- Folds out of the back of a pipe cutter and is twisted in the tube's end to scrape off the inner burr. Bores up to 30.6 mm, and as small as possible.
- Datum: its pivot, a Ø3 pin; x along the frame towards the jaw, y towards the tube side.
- Slot: 3.3 mm wide at the pivot, its floor at y 15.2, open towards −y. Two Ø10 spring washers, 0.65 mm high when pressed, hold the piece by friction.
- A Ø4 stud at (−7.0, 7.3) must stop it both folded and swung out, at least 90° apart.
- A Ø3 pin crosses the slot at (49.4, 7.7).
- The frame's back runs at y −12 as far as x 33, then curves in to y −4.6 at x 53.
- A finger must be able to catch it when folded, without being cut.
- 50 N by hand at its end.
- Damp; 10,000 a year.

Slot and washers leave 3.3 − 2 × 0.65 = 2 mm for the blade. A flat piece of that thickness is blanked from C45 strip, hardened, ground on its two edges and blackened.

- The edges meet at about 53°, and the shoulders span 31.8 mm, so one blade covers bores up to 30.6 mm.
- The corners, the point included, have a 1.2 mm radius. That is kind to pockets, as the folded point lies inside the frame's back. The edges start where the blade is 2.2 mm wide and 2 mm thick, √(2.2² + 2²) = 3.0 mm across, so it does not enter bores under about 3 mm.
- The edges are ground at 45° on opposite faces. The inner one keeps a 0.1 mm land and scrapes. The outer one, which stands out of the folded tool for the finger, keeps 1 mm and stays blunt.
- `BLADE_POINT` is 51 mm, so that the folded point lies 0.6 mm inside the frame's back. At 55 mm it would stand out by up to 1.7 mm, and there the two bevels cross: with an outer land of 0.6 mm they would leave an edge only 0.13 mm thick, which can cut the finger.
- The shorter point needs the 1 mm land: its round leaves 2 × 1.2 × (1 − sin 26.3°) = 1.34 mm for the two bevels, which take 2 − 1 − 0.1 = 0.9 mm, so the middle of the point is 0.4 mm thick. With a land of 0.6 mm they would take 1.3 mm, and the 0.04 mm that remained would chip.
- The hub reaches 6 to 7 mm from the pivot: it backs the washers fully and passes the stud, whose near side is 8.1 mm away.
- Two heel faces run out to more than 10 mm and meet the stud 100° apart.

CAD program (CadQuery, mm):

```python
"""Deburring blade. The origin is its pivot, at mid-thickness; X runs along the blade, which when folded lies BLADE_LIE degrees from the frame's x."""

import math
import cadquery as cq

PIVOT_AT = (27.2, -36.1)
STUD_AT = (20.2, -28.8)
STUD_D = 4
BLADE_T, BLADE_POINT, BLADE_SHOULDER, BLADE_HEEL, BLADE_CORNER_R, BLADE_LIE = 2, 51, (18.2, -14.7), 4.5, 1.2, -7  # the folded point lies inside the frame's back
BLADE_INNER_SHOULDER = (19.2, 17.2)  # the shoulders span the bore of the thinnest 32 mm tube
BLADE_HOLE, BLADE_HUB_R, BLADE_STOP_R, BLADE_SWING, BLADE_BEVEL = 3.2, 7, 12, 100, 45
OUTER_LAND, INNER_LAND = 1, 0.1  # the edge that stands out of the folded tool is left blunt, and the point thick enough not to chip


def polar(radius, angle):
    return (radius * math.cos(math.radians(angle)), radius * math.sin(math.radians(angle)))


def blade_corners():
    """The blade's outline; the two faces of its heel meet the stud's shank, folded and swung out."""
    dx, dy = STUD_AT[0] - PIVOT_AT[0], STUD_AT[1] - PIVOT_AT[1]
    bearing = math.degrees(math.atan2(dy, dx)) - BLADE_LIE
    aside = math.degrees(math.asin(STUD_D / 2 / math.hypot(dx, dy)))
    shut, back, out = (bearing + turn for turn in (-aside, BLADE_SWING / 2, BLADE_SWING + aside))
    w = -BLADE_SHOULDER[1]
    return [polar(BLADE_HUB_R, out), polar(BLADE_STOP_R, out), (BLADE_HEEL, -w), BLADE_SHOULDER, (BLADE_POINT, 0),
            BLADE_INNER_SHOULDER, (BLADE_HEEL, w), polar(BLADE_STOP_R, shut), polar(BLADE_HUB_R, shut),
            polar(BLADE_HUB_R, back)]


corners = blade_corners()
outline = (
    cq.Sketch()
    .polygon(corners + corners[:1])
    .vertices()
    .fillet(BLADE_CORNER_R)
    .reset()
    .circle(BLADE_HOLE / 2, mode="s")
)
blade = cq.Workplane("XY").placeSketch(outline).extrude(BLADE_T / 2, both=True)

# The edges are ground on opposite faces: the inner one scrapes, the outer one steadies the blade in the bore
for turn, land, (x, y) in ((0, OUTER_LAND, BLADE_SHOULDER), (180, INNER_LAND, BLADE_INNER_SHOULDER)):
    bevel = (
        cq.Workplane("XY")
        .rect(2 * BLADE_POINT, 2 * BLADE_POINT)
        .extrude(BLADE_T)
        .rotate((0, 0, 0), (1, 0, 0), BLADE_BEVEL)
        .rotate((0, 0, 0), (0, 0, 1), math.degrees(math.atan2(abs(y), BLADE_POINT - x)))
        .translate((BLADE_POINT, 0, land - BLADE_T / 2))
        .rotate((0, 0, 0), (1, 0, 0), turn)
    )
    blade = blade.cut(bevel)

result = blade
```
